Between the top plate of a wafer carrier and the 142 mm square flange that a hoist grips, this block makes room for fingers, which need 15 mm of height and reach 20 mm in under the flange from every side. Four M4 × 30 screws run down from the flange into threads in the plate, 30 mm to either side of the common centre in both directions, their heads seated 3.7 mm above the flange's underside, and both neighbours have 4.1 mm holes for lining up, 30 mm left and right of the centre, 4 mm deep in the plate and 5 mm in the flange. The gripper's centring cone may poke through a 19 mm opening in the flange's middle, and wash water falls in there; the joint carries 180 N, and 200 blocks a year are needed.

Finger room sets the height and the outline. At 21 mm high and 84 mm square the block leaves 21 mm of height and (142 − 84) / 2 = 29 mm of depth. The height also suits the screws: 30 − 3.7 − 21 = 5.3 mm is left for the plate's thread.

The block is 6061-T6, milled from flat bar and anodised. It stays solid, which keeps the milling short but costs nearly 0.4 kg. The screws carry the pull, so the block itself is only clamped.

A 19 mm bore runs through the middle and continues the flange's opening. The plate closes it below, so a gutter 12 mm wide and 3 mm high lets the water out at the rear. Two reamed holes also go right through. Each takes a 10 mm dowel from either face, pressed in 7 mm, so that 3 mm stands out and does not touch the bottom of the neighbour's hole.

The part in build123d (millimetres):

```python
"""Riser."""

from build123d import *

CORNER_R = 3.5
FLANGE_T = 8
CONE_D = 35  # 90 degree centring cone
RISER, RISER_H = 84, 21
RISER_BORE = CONE_D - 2 * FLANGE_T  # room for the tip of the gripper's cone
GUTTER_W, GUTTER_H = 12, 3  # drains that bore to the rear
DOWEL_D = 4
DOWEL_PRESS = DOWEL_D - 0.02
FLANGE_SCREW_GAP = 60
M4_CLEAR = 4.5
FLANGE_SCREWS = [(s * FLANGE_SCREW_GAP / 2, t * FLANGE_SCREW_GAP / 2) for s in (-1, 1) for t in (-1, 1)]
FLANGE_DOWELS = [(s * FLANGE_SCREW_GAP / 2, 0) for s in (-1, 1)]

with BuildPart() as riser:
    with BuildSketch():
        RectangleRounded(RISER, RISER, CORNER_R)
    extrude(amount=RISER_H)
    Hole(RISER_BORE / 2)
    Box(GUTTER_W, RISER / 2, GUTTER_H, align=(Align.CENTER, Align.MIN, Align.MIN), mode=Mode.SUBTRACT)
    with Locations(*FLANGE_SCREWS):
        Hole(M4_CLEAR / 2)
    with Locations(*FLANGE_DOWELS):
        Hole(DOWEL_PRESS / 2)

result = riser.part
```
